On a spin coater, a syringe stands in a holder on top of the lid and drips resist onto the wafer through a needle. This part clamps the holder from under the lid. It also spreads the incoming air and protects the needle when the lid is put down on a bench.

Heights are measured down from the lid's underside, radii from the needle's axis.
- Holder: male thread M20 x 1.5, reaching 8 mm down.
- Needle: 1.3 mm across, ending at 13.7 mm. Its drops must fall freely.
- Wafer: top face at 22.3 mm, spinning. Stay at least 5 mm above it.
- Air comes down through six 5 mm holes at 19.5 mm radius. It must not blow straight at the wafer, nor be throttled.
- Hand force on the syringe: 30 N along the axis.
- It is tightened with a spanner from below.
- 300 a year, in photoresist and isopropanol vapour and splashes, at 10 to 40 °C.

One turned piece does all three jobs: nut, baffle and needle guard. Acetal resists these liquids and takes a clean thread, and turning it from rod needs no mould for 300 a year.

The body is 30 mm across and 16 mm high. The upper 8 mm engage the holder's thread, where an upward pull of 30 N over about π x 20 x 8 / 2 = 251 mm² is only 0.12 MPa. The rest reaches 2.3 mm past the needle's end, so the lid can stand on the nut without the needle touching the bench. It still clears the wafer by 6.3 mm.

The body's 15 mm radius leaves the air holes open, as they begin at 17 mm. A 2 mm thick baffle, 48 mm across, covers them out to 24 mm radius. It lies 4 mm below the lid. The air leaves round its edge through π x 48 x 4 = 603 mm², five times the holes' 118 mm².

Two flats, 27 mm apart, take the spanner on the lowest 6 mm, clear of the baffle.

CAD program (build123d, mm):

```python
"""Holder nut. Its baffle spreads the incoming air under the lid. It reaches past the needle, so that the lid can be stood on it.

Here z runs up from the nut's lower face, which lies 16 mm below the lid's underside."""

from build123d import *

EDGE = 0.5  # edge break
HOLDER_THREAD = 20
HOLDER_NUT_D, HOLDER_NUT_H, HOLDER_NUT_FLATS, HOLDER_NUT_FLAT_H = 30, 16, 27, 6
BAFFLE_D, BAFFLE_T, BAFFLE_GAP = 48, 2, 4
MIN_Z = (Align.CENTER, Align.CENTER, Align.MIN)
CUT = Mode.SUBTRACT


def rod(diameter, z0, z1, mode=Mode.ADD):
    """A round boss or bore along z, at each current location."""
    with Locations((0, 0, min(z0, z1))):
        Cylinder(diameter / 2, abs(z1 - z0), align=MIN_Z, mode=mode)


def slab(length, width, z0, z1, mode=Mode.ADD):
    """A rectangular pad or pocket along z, at each current location."""
    with Locations((0, 0, min(z0, z1))):
        Box(length, width, abs(z1 - z0), align=MIN_Z, mode=mode)


def rims(part, *circles):
    """The round edges about z that are given as (diameter, z)."""
    return [
        edge
        for edge in part.edges().filter_by(GeomType.CIRCLE)
        if any(abs(2 * edge.radius - d) < 0.004 and (edge.arc_center - Vector(0, 0, z)).length < 0.004 for d, z in circles)
    ]


with BuildPart() as nut:
    rod(HOLDER_NUT_D, 0, HOLDER_NUT_H)
    chamfer(rims(nut, (HOLDER_NUT_D, 0), (HOLDER_NUT_D, HOLDER_NUT_H)), EDGE)
    rod(BAFFLE_D, HOLDER_NUT_H - BAFFLE_GAP - BAFFLE_T, HOLDER_NUT_H - BAFFLE_GAP)
    with GridLocations(0, HOLDER_NUT_FLATS + HOLDER_NUT_D, 1, 2):
        slab(HOLDER_NUT_D, HOLDER_NUT_D, 0, HOLDER_NUT_FLAT_H, CUT)
    Hole(HOLDER_THREAD / 2)

result = nut.part
```
